This duct carries water and debris from a pool cleaner's intake up to its vacuum tube.

Heights count from the floor of the recess in the manifold that receives it:
- The recess is 60.6 mm across and 3 mm deep, round a 57 mm opening. The ring about it is 63 mm outside.
- The vacuum tube's foot comes to rest at 74 mm. It is 64 mm outside and 59.4 mm inside, and is lowered in from above. It is held by other parts and keeps the duct in place.

Jets inside the duct reach out to radius 28.2 near its foot. Nothing may catch leaves on the way up. The pressure difference is small, and a slight leak does no harm. Chlorinated water, 60,000 a year.

Since tube and manifold trap it, the throat needs no fixing of its own. It is a plain turned shape, moulded in ASA.

A 60 mm spigot, 2.8 mm long, drops into the recess with 0.3 mm free all round. A shoulder rests on the ring.

The bore starts at 57.6 mm, clear of the jets, and widens to 58.8 mm at the ledge. Duct and tube can each shift 0.3 mm sideways, so a bore level with its neighbours, from 57 mm to 59.4 mm, would let a lip of up to 0.3 mm face the stream at either joint and catch leaves. Instead each joint steps outward by 0.3 mm on the way up, and at full shift its edges only come level. Debris therefore meets no inward step, and the same taper, 0.47 degrees a side, lets the part leave a single core.

At 74 mm a ledge carries the tube. Above it a collar, 64.6 mm inside and 10 mm high, surrounds the tube's foot. It opens to 66.2 mm at the rim so that the tube finds its way in during assembly. Between the 1.2 mm thick spigot and the rim the wall is about 2.3 to 2.9 mm, which cools evenly. Only under the ledge does it gather to about 4 mm. That spot cools last, and a slight sink there does no harm.

CAD program (CadQuery, mm):

```python
"""Throat. Here z = 0 lies 34 mm above the recess's floor, from which the brief counts heights."""

import cadquery as cq

INLET_D = 57
RING_TOP = -31
TUBE_FOOT, COLLAR_TOP = 40, 50
TUBE_FOOT_D = 64

r, seat = INLET_D / 2, TUBE_FOOT_D / 2 + 0.3

# the bore is 0.3 outside the opening's edge and 0.3 inside the tube's, as far as each joint can shift
throat = (
    cq.Workplane("XZ")
    .polyline([
        (r + 0.3, RING_TOP - 2.8), (r + 1.5, RING_TOP - 2.8), (r + 1.5, RING_TOP), (r + 2.8, RING_TOP), (seat, TUBE_FOOT - 4), (seat + 2.3, TUBE_FOOT - 1.5),
        (seat + 2.5, COLLAR_TOP), (seat + 0.8, COLLAR_TOP), (seat + 0.15, COLLAR_TOP - 1), (seat, TUBE_FOOT), (seat - 2.9, TUBE_FOOT)])
    .close()
    .revolve(360, (0, 0, 0), (0, 1, 0))
)

result = throat
```
